In a robot arm's elbow this part holds a strain wave reducer and its input shaft in a fork cheek 9.5 mm thick with a 62 mm bore, and passes on 37 Nm at peak; 800 a year. Heights count from the cheek's outer face, x toward the motor: the reducer (61.6 mm across, pilot 47 × 1.5, ten M3 threads on 55 mm) begins at -16, the shaft's 8 × 16 × 5 bearings lie at 0 to 5 and -8 to -3, and its 3.5 mm wide seal starts at -14. The cheek has M3 threads at radius 35.5 and 0, 36, 144, 180, 216 and 324°; a cover's bosses land 6 mm high at (-13, ±29.5) and need M4 threads there, and its inner wall has a radius of 36 round x = -11 and narrows to a half width of 31 at x = 46.

Reducer and shaft must share one axis, so pilot, bearing bore and circlip groove are turned in one chucking. A 61.92 mm barrel enters the cheek; its end has a 47 mm recess for the reducer's pilot. One 16 mm bore takes both bearings and the seal. A lip of 13.5 mm stops the outer bearing, and a circlip groove behind the inner one closes the pair in.

The 6 mm flange is 79 mm across, with two slanting flats that follow the cover's narrowing wall. It is as high as the cover's bosses need, and carries their M4 threads.

At 37 Nm each of the six flange screws must hold 37 / (6 × 0.0355) = 174 N by friction; an M3 clamped with 2 kN gives about 300 N. Ten more M3 screws, heads sunk 3.5 mm, pass through to the reducer. 7075 gives strong threads at low weight.

The part in build123d (millimetres):

```python
"""J3 carrier."""

import math
from dataclasses import dataclass
from build123d import *

WIDE_PLAY = 0.08
LEAD_IN = 0.5
PITCH = {2: 0.4, 2.5: 0.45, 3: 0.5, 4: 0.7, 5: 0.8}
CLEAR = {2: 2.4, 2.5: 2.9, 3: 3.4, 4: 4.5, 5: 5.5, 8: 9}
DRILL_POINT = 140
GREASE_PLUG_D = 8.5
CARRIER_T = 6
CARRIER_DEPTH = 16
INPUT_BEARINGS = (0, -8)
INPUT_SEAL = -14


@dataclass(frozen=True)
class Reducer:
    """A housed cup-type strain wave reducer, with the diameter and ratings usual for its size; lengths and hole patterns are
    no one maker's. Its origin is the middle of the input face; the output lies below"""
    name: str
    size: int
    d: float
    length: float
    pilot: float
    circle: float
    screws: int
    output_d: float
    output_circle: float
    output_screws: int
    output_screw: float
    output_pilot: float
    centre: float
    shaft: float


REDUCER_17 = Reducer("J3", 17, 61.6, 28, 47, 55, 10, 38, 27, 8, 4, 16, GREASE_PLUG_D, 6)


def polar(radius, angle, centre=(0, 0)):
    return (centre[0] + radius * math.cos(math.radians(angle)), centre[1] + radius * math.sin(math.radians(angle)))


def bolt_circle(d, count, start=0):
    return [polar(d / 2, start + 360 * k / count) for k in range(count)]


def up(z):
    return Plane.XY.offset(z)


def outline(points):
    """A polygon, anticlockwise; a third number rounds that corner."""
    with BuildSketch() as sketch:
        Polygon(*[p[:2] for p in points], align=None)
        for x, y, radius in (p for p in points if len(p) == 3):
            fillet(sketch.vertices().sort_by_distance((x, y, 0))[0], radius)
    return sketch.face()


def disc(d, within=None):
    with BuildSketch() as sketch:
        Circle(d / 2)
        if within:
            add(within, mode=Mode.INTERSECT)
    return sketch.face()


def prism(face, plane, height):
    return Solid.extrude(face, (0, 0, height)).moved(plane.location)


def stepped(start, *steps, bore=False, chamfer=LEAD_IN):
    """A turned contour as (radius, z), from z = start through steps of (diameter, up to z), its outer corners chamfered."""
    way, points = -1 if bore else 1, []
    for k, (d, end) in enumerate(steps):
        drops = [way * (d - steps[n][0]) / 2 if 0 <= n < len(steps) else math.inf for n in (k - 1, k + 1)]
        first, last = (max(min(chamfer, 0.4 * drop, 0.4 * (end - start)), 0) for drop in drops)
        points += [(d / 2 - way * first, start), (d / 2, start + first), (d / 2, end - last), (d / 2 - way * last, end)]
        start = end
    return list(dict.fromkeys(points))


def spun(outside, inside=None):
    """A body of revolution about z between two contours."""
    inside = inside or [(0, outside[0][1]), (0, outside[-1][1])]
    with BuildPart() as body:
        with BuildSketch(Plane.XZ):
            Polygon(*outside, *reversed(inside), align=None)
        revolve(axis=Axis.Z)
    return body.solid()


def ring(outer, inner, start, end, chamfer=0):
    return spun(stepped(start, (outer, end), chamfer=chamfer), stepped(start, (inner, end), bore=True, chamfer=chamfer) if inner else None)


@dataclass
class Holes:
    """Holes of one kind: drilled, tapped, reamed or flat (spot faces and counterbores). Blind ones end in the drill's point."""
    name: str
    plane: Plane
    points: list
    d: float
    depth: float
    kind: str = "drilled"
    through: bool = False

    @property
    def drill(self):
        return round(round(self.d, 1) - {"tapped": PITCH.get(self.d, 1), "reamed": 0.2}.get(self.kind, 0), 2)

    @property
    def sized_depth(self):
        return self.depth + self.through * (2 * PITCH.get(self.d, 1) if self.kind == "tapped" else 0.5)

    @property
    def drill_depth(self):
        return self.sized_depth + {"tapped": 2 * PITCH.get(self.d, 1), "reamed": 0.8}.get(self.kind, 0)

    @property
    def point(self):
        return 0 if self.kind == "flat" else self.drill / 2 / math.tan(math.radians(DRILL_POINT / 2))

    def removes(self):
        wall = [(self.drill / 2, -self.drill_depth), (self.drill / 2, -self.sized_depth), (self.d / 2, -self.sized_depth), (self.d / 2, 0)]
        hole = spun(list(dict.fromkeys(wall)), [(0, -self.drill_depth - self.point), (0, 0)])
        return [Pos(point) * hole for point in self.points]


@dataclass
class Contour:
    """All outside an outline, as far out as reach."""
    name: str
    plane: Plane
    shape: Face
    depth: float
    reach: float

    def removes(self):
        edge = self.shape.outer_wire()
        return [prism(Face(edge.offset_2d(self.reach), [edge]), Plane.XY, -self.depth)]


def machine(features):
    """Cuts the features from the part that is being built."""
    for feature in features:
        add([solid.moved(feature.plane.location) for solid in feature.removes()], mode=Mode.SUBTRACT)


def tapped(name, plane, points, size, depth, through=False):
    return Holes(name, plane, points, size, depth, "tapped", through)


def clearance(name, plane, points, size, depth):
    return Holes(name, plane, points, CLEAR[size], depth, through=True)


def carrier_d(reducer):
    return math.ceil(reducer.d)


ELBOW_COVER_SCREWS = [(along, across) for along in (-13, 106) for across in (29.5, -29.5)]
J3_FLANGE_SCREWS = [polar(35.5, angle) for angle in (0, 36, 144, 180, 216, 324)]


def make_turned(outside, inside=None, cuts=(), groove=None):
    with BuildPart() as part:
        add(spun(outside, inside))
        if groove:
            add(ring(groove[0], 0, *groove[1:]), mode=Mode.SUBTRACT)
        machine(cuts)
    return part.part


CIRCLIPS = {16: (16.8, 1), 11: (11.4, 1), 9: (9.4, 0.8)}  # rings without lugs in DIN 472 grooves, by bore: groove, thickness


def clip_groove(bore, face, way=-1):
    """Across, from, to: just beyond a bearing's face."""
    across, thick = CIRCLIPS[bore]
    return (across, *sorted(face + way * z for z in (0.1, thick + 0.2)))


CLIP_GROOVE = clip_groove(16, INPUT_BEARINGS[1])
J3_FLANGE_D = 79


def carrier_contours(reducer, flange_d):
    return (stepped(-CARRIER_DEPTH, (carrier_d(reducer) - WIDE_PLAY, 0), (flange_d, CARRIER_T)),
            stepped(-CARRIER_DEPTH, (reducer.pilot, INPUT_SEAL), (16, CARRIER_T - 1), (13.5, CARRIER_T), bore=True, chamfer=0.3))


def carrier_cuts(reducer, flange_screws, cover_screws):
    top, screws = up(CARRIER_T), bolt_circle(reducer.circle, reducer.screws, 90)
    return [
        clearance("reducer screws", top, screws, 3, CARRIER_T + CARRIER_DEPTH),
        Holes("their heads", top, screws, 6, 3.5, "flat"),
        clearance("flange screws", top, flange_screws, 3, CARRIER_T),
        tapped("cover screws", top, cover_screws[:2], 4, CARRIER_T, True),
    ]


J3_CARRIER_CUTS = [
    Contour("flange", up(CARRIER_T), disc(J3_FLANGE_D, outline([(-42, -36.5), (42, -30), (42, 30), (-42, 36.5)])), CARRIER_T + 0.5, 8),
    *carrier_cuts(REDUCER_17, J3_FLANGE_SCREWS, ELBOW_COVER_SCREWS),
]

result = make_turned(*carrier_contours(REDUCER_17, J3_FLANGE_D), J3_CARRIER_CUTS, CLIP_GROOVE)
```
